The floor closes a toy-robot camera's body, twists by hand 30° each way on the hips and carries the socket board. From the twist axis at its underside (x, y back, z up, mm) it meets the body shell, 70.5 × 60.5 with 1.8 walls, rim at z 3, bosses with 1.75 holes at (±28.9, −21.5 and 14, 46) and a rear notch 51.2 wide to z 27.1; the hip's ring, Ø35.4 to 39 at z 0, its Ø8 post, Ø16 washer and 25 N spring on z 3.9, and 72° notches front and back beyond radius 19.8, z −1 to −3; the board on z 9, screwed at (±20.5, 2.8) and (−0.4, 19), its rear sockets 16 × 13.5 at x 14, z 17.4 and 7.5 × 2.6 at x 0, z 11.9 (mouth at y 28.4, plug's body 10.6 × 8.5 at most), and Ø5.6 keys at x −19.2 and −9.5, z 14.6; and a Ø3.4 harness that runs level, at −45° to x, through (12.4, −10, 26.3). It takes 100 N down, 3.3 N m of tipping and 2 N m at the twist's ends; 60,000 a year.

Floor and socket panel are one ABS moulding, so the openings stay in line with the board that is screwed to the same piece. A slide forms them. The panel is 2.2 mm thick at its foot, drafted to 1.7 at its top, and fills the shell's notch.

The hip loads the floor in the middle, while the shell holds it at the edge. Eight ribs, 1.8 mm wide and rising to z 6.5, run from a central cup out to the four screw towers and the rim. The cup centres the 16 mm washer, and an 8.25 mm bore turns on the post.

Two lugs, 12° wide, reach 2.6 mm down into the hip's notches. In 72° notches that leaves 30° each way. At 2 N m each lug takes 2 / (2 × 0.0216) = 46 N.

The towers let 6.5 mm screws reach the shell's high bosses. A hollow post with a slit of about 3 mm pinches the harness, so its plugs feel no twist.

CAD program (FreeCAD, mm):

```python
"""Torso floor. Here z is measured from the ground: the brief's z 0, the floor's underside, lies at z 34."""

import math
import FreeCAD as App
import Part
from FreeCAD import Vector

WALL, DRAFT, EDGE = 1.8, 0.6, 2.5
SLOPE = math.tan(math.radians(DRAFT))
FIT, PLAY = 0.1, 0.25  # a side where mouldings nest; on the diameter where they turn
LIP = 1.2
LIP_H = 2
TRAY_H = 3
LEAD_IN = 0.3
SMALL = dict(pilot=1.7, clear=2.4, boss=4.6, well=4.7)
TOWER_WALL = 1.3
JOURNAL = 8
WASHER_D = 16
HIP_D = 46
HIP_RING = 19.5
WAIST_LUG, WAIST_LUG_H = 12, 2.6  # degrees wide, and high
TORSO_W = 70.5
TORSO_D = 60.5
TORSO_Z = 34
TORSO_R = 3.4
TORSO_SEAM = TORSO_Z + TRAY_H
WAIST_TOP, FLOOR_RIB_TOP = TORSO_Z + 3.9, TORSO_Z + 6.5
TORSO_SCREWS, TORSO_BOSS_Z = [(x * 28.9, y) for x in (1, -1) for y in (-21.5, 14)], 80
PANEL_W = 51
PANEL_T = 2.2
PANEL_TOP = 61
BOARD_T = 1.6
PORT_Z = 43
PORT_SCREWS = [(20.5, 2.8), (-20.5, 2.8), (-0.4, 19)]
NETWORK_X = 14
NETWORK = (16, 21.3, 13.5)
USB, USB_Y, USB_PLUG = (7.5, 5, 2.6), 28.4, (11.2, 9)  # micro-USB B receptacle; its mouth is 6.9 x 1.85, and the plug's body 10.6 x 8.5 at most
KEY_X = (-19.2, -9.5)
KEY_H = 4
KEY_D = 5.6
HARNESS_D = 3.4
HOLD_D, HOLD_SLIT, HOLD_DEPTH = 7, 3, 5
TORSO_HOLD = (12.4, -10, 60.3)
TORSO_HOLD_ANGLE = -45


def polar(r, degrees):
    return r * math.cos(math.radians(degrees)), r * math.sin(math.radians(degrees))


PORT_TOP = PORT_Z + BOARD_T


def rod(start, end, d, d_end=None):
    way = end - start
    if d_end:
        return Part.makeCone(d / 2, d_end / 2, way.Length, start, way)
    return Part.makeCylinder(d / 2, way.Length, start, way)


def taper(root, tip, d):
    """A drafted round, d across at its tip."""
    return rod(root, tip, d + 2 * SLOPE * (tip - root).Length, d)


def bore(part, mouth, end, d, lead_in=LEAD_IN):
    part = part.cut(rod(mouth, end, d))
    if lead_in:
        part = part.cut(rod(mouth, mouth + (end - mouth).normalize() * lead_in, d + 2 * lead_in, d))
    return part


def pilot(mouth, end, screw):
    """The drafted hole that a tapping screw forms its thread in."""
    d, depth = screw["pilot"] + 0.05, (end - mouth).Length
    way = (end - mouth).normalize()
    hole = rod(mouth, end, d, d - 2 * SLOPE * depth)
    return hole.fuse(rod(mouth, mouth + way * (LEAD_IN + 0.1), d + 2 * LEAD_IN, d - 0.2))


def boss(part, root, tip, screw):
    """A boss for a tapping screw, cored down to the wall that it stands on."""
    part = part.fuse(taper(root, tip, screw["boss"])).removeSplitter()
    return part.cut(pilot(tip, root, screw))


def well(outside, tip, screw):
    """The room for a screw's head and its driver in a tower."""
    return taper(outside, tip - (tip - outside).normalize() * WALL, screw["well"])


def tower(part, outside, tip, screw):
    """A hollow tower that carries a screw from the outside to its boss."""
    root = outside + (tip - outside).normalize()
    part = part.fuse(taper(root, tip, screw["well"] + 2 * TOWER_WALL)).removeSplitter()
    part = part.cut(well(outside, tip, screw))
    return bore(part, tip, outside, screw["clear"], 0)


def harness_hold(root, at, angle):
    """A hollow post whose slit takes the harness at a point, in the direction of the angle."""
    tip = at + Vector(0, 0, HOLD_DEPTH - HARNESS_D / 2)
    hold = taper(root, tip, HOLD_D)
    hold = hold.cut(taper(tip, root, HOLD_D - 2 * TOWER_WALL - 0.4))
    return hold.cut(block(tip, 2 * HOLD_D, HOLD_SLIT + FIT, 1.2, -HOLD_DEPTH, 0.8, angle))


def outline(w, d, r, z=0):
    """A rectangle about the z axis, with round corners if r is not 0."""
    x, y = w / 2 - r, d / 2 - r
    corners = [Vector(x, y, z), Vector(-x, y, z), Vector(-x, -y, z), Vector(x, -y, z)]
    if not r:
        return Part.makePolygon(corners + corners[:1])
    arcs = [Part.makeCircle(r, c, Vector(0, 0, 1), 90 * i, 90 * i + 90) for i, c in enumerate(corners)]
    edges = []
    for i, arc in enumerate(arcs):
        following = arcs[(i + 1) % 4]
        start = arc.valueAt(arc.LastParameter)
        end = following.valueAt(following.FirstParameter)
        edges += [arc, Part.makeLine(start, end)]
    return Part.Wire(edges)


def block(at, w, d, r, height, edge=0, angle=0):
    """A drafted box with round corners that stands on a point, or hangs from it if the height is negative."""
    inset = abs(height) * SLOPE
    end = outline(w - 2 * inset, d - 2 * inset, r - inset if r else 0, height)
    part = Part.makeLoft([outline(w, d, r), end], True, True)
    if edge:
        part = part.makeFillet(edge, [e for e in part.Edges if all(abs(v.Z - height) < 1e-5 for v in e.Vertexes)])
    part.rotate(Vector(0, 0, 0), Vector(0, 0, 1), angle)
    part.translate(at)
    return part


def fan(r0, r1, middle, width, z):
    """The part of a ring that spans width degrees."""
    inner, outer = ([Vector(*polar(r, middle + f * width / 2), z) for f in (-1, 0, 1)] for r in (r0, r1))
    return Part.Face(Part.Wire([
        Part.makeLine(inner[0], outer[0]),
        Part.Arc(*outer).toShape(),
        Part.makeLine(outer[2], inner[2]),
        Part.Arc(*inner[::-1]).toShape(),
    ]))


def opening(at, w, h, r, depth):
    """A round-cornered opening, centred on a point, that runs along +y."""
    profile = Part.Face(outline(w, h, r))
    profile.rotate(Vector(0, 0, 0), Vector(1, 0, 0), 90)
    profile.translate(at)
    return profile.extrude(Vector(0, depth, 0))


def port_holes():
    """The panel's openings for the RJ45 plug, the micro-USB plug and the two keys."""
    inside = TORSO_D / 2 - PANEL_T - 0.2
    network = opening(Vector(NETWORK_X, inside, PORT_TOP + NETWORK[2] / 2), NETWORK[0] + 0.6, NETWORK[2] + 0.6, 0.5, 5)
    usb = opening(Vector(0, inside, PORT_TOP + USB[2] / 2), USB[0] + 0.8, USB[2] + 0.8, 0.8, 5)
    keys = [Part.makeCylinder(KEY_D / 2 + 2 * FIT, 5, Vector(x, inside, PORT_TOP + KEY_H), Vector(0, 1, 0)) for x in KEY_X]
    # this recess runs on into the jack's opening
    recess = opening(Vector(3 / 2, USB_Y + 0.9, PORT_TOP + USB[2] / 2), USB_PLUG[0] + 3, USB_PLUG[1], 1.5, 3)
    return [network, usb, *keys, recess]


rim, inside = WALL + FIT, TORSO_Z + WALL
floor = block(Vector(0, 0, TORSO_SEAM), TORSO_W, TORSO_D, TORSO_R, -TRAY_H, EDGE)
floor = floor.fuse(block(Vector(0, 0, TORSO_SEAM), TORSO_W - 2 * rim, TORSO_D - 2 * rim, TORSO_R - WALL, LIP_H, LEAD_IN)).removeSplitter()
floor = floor.cut(block(Vector(0, 0, TORSO_SEAM + LIP_H), TORSO_W - 2 * (rim + LIP), TORSO_D - 2 * (rim + LIP), 1, -(TRAY_H + LIP_H - WALL), 0.6))
panel = block(Vector(0, (TORSO_D - PANEL_T) / 2, TORSO_SEAM), PANEL_W, PANEL_T, 0, PANEL_TOP - TORSO_SEAM)
floor = floor.fuse(panel).removeSplitter()
for hole in port_holes():
    floor = floor.cut(hole)

cup = WASHER_D / 2 + 0.3
floor = floor.fuse(taper(Vector(0, 0, inside), Vector(0, 0, FLOOR_RIB_TOP), 2 * (cup + WALL))).removeSplitter()
ends = [*TORSO_SCREWS, *[(side * (TORSO_W / 2 - rim - LIP / 2), 0) for side in (1, -1)], *[(0, side * (TORSO_D / 2 - rim - LIP / 2)) for side in (1, -1)]]
for x, y in ends:  # ribs carry the waist's load out to the towers and the rim
    rib = block(Vector(x / 2, y / 2, inside), math.hypot(x, y), WALL, 0.2, FLOOR_RIB_TOP - inside, angle=math.degrees(math.atan2(y, x)))
    floor = floor.fuse(rib).removeSplitter()
floor = bore(floor, Vector(0, 0, FLOOR_RIB_TOP), Vector(0, 0, WAIST_TOP), 2 * cup)  # centres the washer
floor = bore(floor, Vector(0, 0, TORSO_Z), Vector(0, 0, WAIST_TOP), JOURNAL + PLAY)
for middle in (90, -90):  # waist stops
    lug = fan(HIP_RING + 0.7, HIP_D / 2, middle, WAIST_LUG, TORSO_Z - WAIST_LUG_H).extrude(Vector(0, 0, WAIST_LUG_H))
    floor = floor.fuse(lug).removeSplitter()
floor = floor.fuse(harness_hold(Vector(*TORSO_HOLD[:2], inside), Vector(*TORSO_HOLD), TORSO_HOLD_ANGLE)).removeSplitter()
for x, y in PORT_SCREWS:
    floor = boss(floor, Vector(x, y, inside), Vector(x, y, PORT_Z), SMALL)
for x, y in TORSO_SCREWS:
    floor = tower(floor, Vector(x, y, TORSO_Z), Vector(x, y, TORSO_BOSS_Z), SMALL)

result = floor.removeSplitter()
Part.show(result)
```
